Please design the pin for both ends of a lift cylinder. The cylinder's eye is 53 mm wide, with a greased bronze bush of 45 mm bore. It sits between two welded lugs, each 20 mm thick and bored 45 mm, with their inner faces 58 mm apart. Rolled plate may make the lugs a little thicker.

The cylinder pushes with up to 221 kN when its relief valve opens. The eye swings slowly through less than 40° while the pin stands still.

The pin goes in from one side. On the far side an 8 mm locking plate lies against the lug; it takes two M8 countersunk screws, 26 mm apart across the pin's centre, and stops the pin from turning or moving. Mud and water reach the joint. The machine sells 40 a year, with two pins in each.

Bending settles the material. Half of 221 kN acts on each lug, about 26 mm from the centre of the load on that half of the eye. That gives 2.8 kN m, or about 320 MPa in a 45 mm pin. Mild steel would yield, so I choose 42CrMo4, turned with stock, induction hardened against wear from the bush, and ground to 44.94 mm. That leaves 0.06 mm in the lugs.

The shank is 101 mm long, while the lugs measure 98 mm over their outer faces. The spare 3 mm keeps the head off the lug, so lugs of thick plate still let the far end come flush with the locking plate. The head is 56 mm across and 8 mm thick, turned from the same bar, with a 0.8 mm root radius. The other end has two M8 threads, 16 mm deep, and a 1 mm chamfer to enter the bores.

The part in CadQuery (millimetres):

```python
"""Cylinder pin."""

import cadquery as cq

PITCH = {3: 0.5, 4: 0.7, 5: 0.8, 6: 1, 8: 1.25, 10: 1.5, 12: 1.75, 16: 2, 20: 2.5}
RAM_PLAY = 2.5
FIT = 0.06
LUG_T = 20
FLAG_SCREWS = [(-13, 0), (13, 0)]
RAM = (125, 60, 250, 600, 145, 45, 90, 53, 95, 65, 80)
EYE_X = RAM[7] / 2 + RAM_PLAY
RAM_PIN_L, SMALL_CAP = 2 * (EYE_X + LUG_T) + 3, (56, 8)  # the head stands off, for lugs that are rolled thick
PIN_R = (RAM[5] - FIT) / 2
ROOT_R = 0.8


def tap_depth(m):
    return 2 * m


def drill_depth(m):
    return 2.5 * m + 2


def tapped(m):
    """Blind thread at the major diameter, going down from the origin."""
    core = m - PITCH[m]
    return (
        cq.Workplane("XZ")
        .polyline([
            (0, 0),
            (m / 2, 0),
            (m / 2, -tap_depth(m)),
            (core / 2, -tap_depth(m)),
            (core / 2, -drill_depth(m)),
            (0, -drill_depth(m) - 0.3 * core),
        ])
        .close()
        .revolve(360, (0, 0), (0, 1))
    )


# half section (radius, height), revolved about z
pin = (
    cq.Workplane("XZ")
    .moveTo(0, RAM_PIN_L)
    .lineTo(PIN_R - 1, RAM_PIN_L)
    .lineTo(PIN_R, RAM_PIN_L - 1)
    .lineTo(PIN_R, ROOT_R)
    .tangentArcPoint((ROOT_R, -ROOT_R), relative=True)
    .lineTo(SMALL_CAP[0] / 2, 0)
    .lineTo(SMALL_CAP[0] / 2, 2 - SMALL_CAP[1])
    .lineTo(SMALL_CAP[0] / 2 - 2, -SMALL_CAP[1])
    .lineTo(0, -SMALL_CAP[1])
    .close()
    .revolve(360, (0, 0), (0, 1))
)

for x, y in FLAG_SCREWS:
    pin = pin.cut(tapped(8).translate((x, y, RAM_PIN_L)))

result = pin
```
